- Plain bearing for the shaft of a flooded underwater thruster, one at each end of a metal tube. It guides the shaft and takes thrust from whatever turns against its outer face.
- Tube: bore 7 mm, flat end faces, 23 mm long in all.
- Shaft: ground stainless, 4.95 mm.
- At one end a 9 mm hub boss of anodised aluminium runs against the bearing, at the other a 10 mm stainless collar. These faces stand 1.1 mm from the tube's ends.
- Speed 3,500 rpm in both directions; thrust up to 15 N.
- The surrounding water, fresh or salt, is the only lubricant. No grease, no seal.
- It must stay put without glue and be replaceable when worn.
- 16 a year.

With water as the only lubricant, the bearing must be a plastic that slides on stainless steel and anodised aluminium, and hardly swells. Acetal does both and turns cleanly.

The sleeve is 7.08 mm outside for the 7 mm bore, so it holds by its press fit and can be pushed out again. Pressing closes the bore, so it is reamed to 5.1 mm and ends at about 5.02 mm, which leaves 0.07 mm for the 4.95 mm shaft.

A flange 9 mm across and 1 mm thick takes the thrust and leaves 0.1 mm of play to the turning face. Its ring has π/4 × (9² − 5.1²) = 43 mm², so 15 N is 0.35 MPa. At about 1.3 m/s that is hard work for acetal, and its life has to be tested, against the anodised hub as well as the stainless collar.

The sleeve is 5 mm long, with a small lead-in at its tip. Bore and outside are cut in one chucking and the thrust face is faced afterwards. The same bush fits both ends.

The model, in CadQuery:

```python
"""Bush. The flange stands on z = 0."""

import cadquery as cq

BREAK = 0.3
BUSH_D = 7
BUSH_L = 5
BUSH_FLANGE_D = 9
BUSH_FLANGE_T = 1
BUSH_BORE = 5.1  # closes to 5.02 when the bush is pressed in
PRESS_FIT = 0.08


r, bore, c = (BUSH_D + PRESS_FIT) / 2, BUSH_BORE / 2, BREAK

# A (radius, z) outline, revolved about z
result = (
    cq.Workplane("XZ")
    .polyline(
        [
            (bore, BUSH_FLANGE_T),
            (BUSH_FLANGE_D / 2, BUSH_FLANGE_T),
            (BUSH_FLANGE_D / 2, 0),
            (r, 0),
            (r, c - BUSH_L),
            (r - c, -BUSH_L),
            (bore, -BUSH_L),
        ]
    )
    .close()
    .revolve(360, (0, 0, 0), (0, 1, 0))
)
```
